In a robotic mower the blade motor sits in an upright nylon cup, 74 mm across, that must slide 40 mm without turning. This part guides it. Heights are above the ground. The cup has two opposite keys, 3 mm wide, out to a 40 mm radius on the x axis, and can swell 0.4 mm across in the damp. The tub offers four bosses at 112 mm for 4.2 mm screws, on a 66 mm radius at 45°. Between the part and the tub's face at 111 lies a bellows' 1.2 mm flange; the bellows hangs below, 90 mm across inside. Two upright 6 mm pins at x ±52 stand with their feet at 127 and need 12 mm of grip. A steel bar lies at 136, fixed by 2.9 mm screws on a 50 mm radius at 45° and 225°, and bears 30 N. At the ends of travel, moving parts come up to 86 and, round the cup, down to 135. Yearly need: 50,000.

Acetal slides on nylon without grease and hardly swells, so the guide is moulded in it. A round wall 2 to 2.5 mm thick runs from 88 to 134, its lower half inside the bellows. The wall and the ribs in it end 1 mm below the moving parts round the cup, which come down to 135. A wall up to 135 would leave no gap, so with the slightest error in height they would land on it before the full 40 mm.

Only ribs face the cup. Four stand singly, and two pairs straddle the keys with about 0.2 mm on each side at the lower end. The ribs clear the cup by 0.5 mm at the bottom and about 0.9 near the top. The swollen cup still moves, and the guiding is done low down, nearest the blades.

A 3 mm flange rests on the four bosses. This leaves 1 mm for the 1.2 mm bellows flange, which is squeezed tight.

The pin bosses are 11 mm across at the top. Their bores are 5.92 mm over the 12 mm of grip, so the pins press in. Two posts carry the bar at 136. Ribs tie pins and posts to the round wall against side loads.

The part in CadQuery (millimetres):

```python
"""Guide. Its ribs guide the cup at their lower ends, and two pairs of them take the cup's keys; bosses carry the guide pins and the steel bar (SEAT). z counts from the ground."""

import math
import cadquery as cq

PILOT = {4.2: 3.4, 3.5: 2.8, 2.9: 2.3}      # cored holes for thread-forming screws
WELL_R, WELL_Z = 57, 111                    # room for the bellows
CUT_LOW = 20
CUP_R = 37
CUP_TOP = 127
CUP_BOSS_L = 12
GUIDE_Z, GUIDE_SCREW_R, KEY_W = 88, 66, 3
CUP_PLAY = 0.5                              # on each side, between the guide's ribs and the cup, whose nylon swells in the damp
GUIDE_TOP = CUT_LOW + CUP_TOP - CUP_BOSS_L - 1  # 1 mm below the cup's bosses at the lowest cut
GUIDE_PIN_X = 52
GUIDE_PIN_Z = 127
GUIDE_PIN = (6, 80)
GUIDE_PIN_SEAT = 12
SEAT_Z = 136
SEAT_SCREW_R = 50
SEAT_TURN = 45


def tan(degrees):
    return math.tan(math.radians(degrees))


def turned(corners, x=0):
    """A round piece from its half section (radius, z)."""
    return cq.Workplane("XZ", origin=(x, 0, 0)).polyline(corners).close().revolve(360, (0, 0, 0), (0, 1, 0))


def peg(x, z0, z1, d, draft=1):
    """A round boss or core pin from its root z0 to its tip z1, d across at the tip."""
    h = abs(z1 - z0)
    cone = cq.Solid.makeCone(d / 2 + h * tan(draft), d / 2, h, cq.Vector(x, 0, z0), cq.Vector(0, 0, z1 - z0))
    return cq.Workplane(obj=cone)


def pilot(x, mouth, end, screw):
    """A cored hole with draft for a thread-forming screw."""
    return peg(x, mouth, end, PILOT[screw] - abs(end - mouth) * tan(0.55), 0.55)


def rib(x0, x1, z0, z1, t, draft=0.6, y=0):
    """A rib from x0 to x1 in plan, from its root z0 to its edge z1, t thick at the edge."""
    grow = 2 * (z1 - z0) * tan(draft)
    return (
        cq.Workplane("XY", origin=((x0 + x1) / 2, y, z0))
        .rect(x1 - x0 + grow, t + grow)
        .extrude(z1 - z0, taper=draft)
    )


def star(shape, count, start=0):
    return cq.Workplane("XY").newObject(
        [shape.val().rotate(cq.Vector(0, 0, 0), cq.Vector(0, 0, 1), start + 360 * k / count) for k in range(count)]
    )


top, flange, r, mouth = GUIDE_TOP, WELL_Z + 1, CUP_R + 4, GUIDE_PIN_Z + GUIDE_PIN_SEAT
seat, way_r = (GUIDE_PIN[0] - 0.08) / 2, CUP_R + CUP_PLAY


def runner(y):
    return rib(CUP_R - 3, r + 1.5, GUIDE_Z, top, 1.6, 0.5, y)


guide = turned([
    (r, GUIDE_Z), (r + 2.4, GUIDE_Z), (r + 2.7, flange), (WELL_R + 4, flange),
    (WELL_R + 4, flange + 3), (r + 2.7, flange + 3), (r + 2.45, top), (r + 0.45, top),
])
guide = guide.edges(
    cq.selectors.BoxSelector((-r - 3, -r - 3, flange + 2), (r + 3, r + 3, flange + 4), boundingbox=True)
).fillet(1.5)

lug = (
    cq.Workplane("XY", origin=(GUIDE_SCREW_R - 2, 0, flange))
    .rect(16, 12)
    .extrude(3)
    .edges("|Z")
    .fillet(5)
)
guide = guide.union(star(lug, 4, 45))

way = turned([(0, GUIDE_Z), (way_r, GUIDE_Z), (way_r + 0.42, top - 1), (way_r + 1, top), (0, top)])
guide = (
    guide
    .union(star(runner(KEY_W / 2 + 1.4), 2))
    .union(star(runner(-KEY_W / 2 - 1.4), 2))
    .union(star(runner(0), 2, 60))
    .union(star(runner(0), 2, 120))
    .cut(way)
)

guide = (
    guide
    .union(star(rib(r + 1.5, GUIDE_PIN_X, flange + 1, top - 2, 2.4), 2))
    .union(star(peg(GUIDE_PIN_X, flange + 1, mouth, 11, 0.6), 2))
    .union(star(rib(r + 1.5, SEAT_SCREW_R, flange + 1, top - 2, 2), 2, SEAT_TURN))
    .union(star(peg(SEAT_SCREW_R, flange + 1, SEAT_Z, 6, 0.6), 2, SEAT_TURN))
)

pin_hole = turned([
    (0, flange + 3), (2.1, flange + 3), (2.25, GUIDE_PIN_Z), (seat, GUIDE_PIN_Z),
    (seat, mouth - 0.6), (seat + 0.4, mouth), (0, mouth),
], GUIDE_PIN_X)
screw_holes = (
    cq.Workplane("XY", origin=(0, 0, flange - 1))
    .polarArray(GUIDE_SCREW_R, 45, 360, 4)
    .circle(4.6 / 2)
    .extrude(5)
)
guide = (
    guide
    .cut(star(pin_hole, 2))
    .cut(star(pilot(SEAT_SCREW_R, SEAT_Z, flange + 5, 2.9), 2, SEAT_TURN))
    .cut(screw_holes)
)

result = guide
```
